A removable rear panel, 380 × 175 × 3 mm, closes a window in a robot's 3 mm ABS cover and must lie flush with it. The cover alone can't hold its screws. Design the piece that backs the joint along each upright edge, two a robot and 400 a year.

Measure from the middle of the panel's upright edge. The panel's two M4 screws on that side are 10 mm in from the edge, 72.5 above and below the middle, and are driven from outside with nobody able to reach behind. The window is 0.5 mm larger than the panel all round. Outward the cover stays flat for 21 mm, then curves.

Someone may lean on the panel with 100 N, half of it on each side. The panel comes off for every battery change.

Panel and cover are both 3 mm thick, so a flat strip bonded behind the cover brings them flush by itself. I cut it by laser from 3 mm 5052 aluminium.

It is 38 mm wide and centred on the panel's edge: 19 mm under the panel, 18.5 mm bonded to the cover, and clear of the curve. At 171 mm long it stays 2 mm short of the panel's ends. Leaning on the panel tries to peel the strip off the cover with 50 N. Over 18.5 × 171 mm that averages 0.016 MPa, but the load also bends the joint, and the pull gathers at the window's edge. Take the stiffest case: 100 N in the middle of the panel, and both bonds held rigidly, 399.5 mm apart from middle to middle. Each then bears 100 × 399.5 / 8 = 4990 N mm. The strip itself bends, so the pull doesn't spread over the whole 18.5 mm; I take it as a beam on an elastic bed. A 0.2 mm layer of adhesive with a modulus of 1000 MPa gives the bed 1000 / 0.2 = 5000 N/mm³. With 70,000 MPa for aluminium, λ = (5000 × 12 / (4 × 70,000 × 3³))^¼ = 0.30 per mm. The edge then sees 2 × 0.30 × (50 + 0.30 × 4990) / 171 = 5.4 MPa. A structural methacrylate that suits ABS and aluminium bears about 15 MPa, so it holds with a margin of nearly three.

Two 5.4 mm holes, 145 mm apart and 10 mm off the middle line, take M4 clinch nuts, so the threads outlast many battery changes. Turned half round, the same piece serves the other edge.

The model, in OpenSCAD:

```openscad
// Panel land.

$fn = 96;

PANEL_W = 380;
PANEL_V = [35, 210];
PANEL_T = 3;
PANEL_SCREWS = [for (u = [-180, 180], v = [PANEL_V[0] + 15, PANEL_V[1] - 15]) [u, v]];
CLINCH = 5.4;  // hole of a self-clinching M4 nut
eps = 0.01;

module rounded_rectangle(w, h, r) {
    offset(r = r)
        square([w - 2 * r, h - 2 * r], center = true);
}

// Holes that enter at z = 0 and run down.
module holes(points, d, depth) {
    for (p = points)
        translate([p[0], p[1], -depth - eps])
            cylinder(d = d, h = depth + 2 * eps);
}

module land() {
    difference() {
        translate([0, 0, -PANEL_T])
            linear_extrude(PANEL_T)
                rounded_rectangle(38, PANEL_V[1] - PANEL_V[0] - 4, 3);
        holes([for (p = PANEL_SCREWS) if (p[0] > 0)
                  [p[0] - PANEL_W / 2, p[1] - (PANEL_V[0] + PANEL_V[1]) / 2]],
              CLINCH, PANEL_T);
    }
}

land();
```
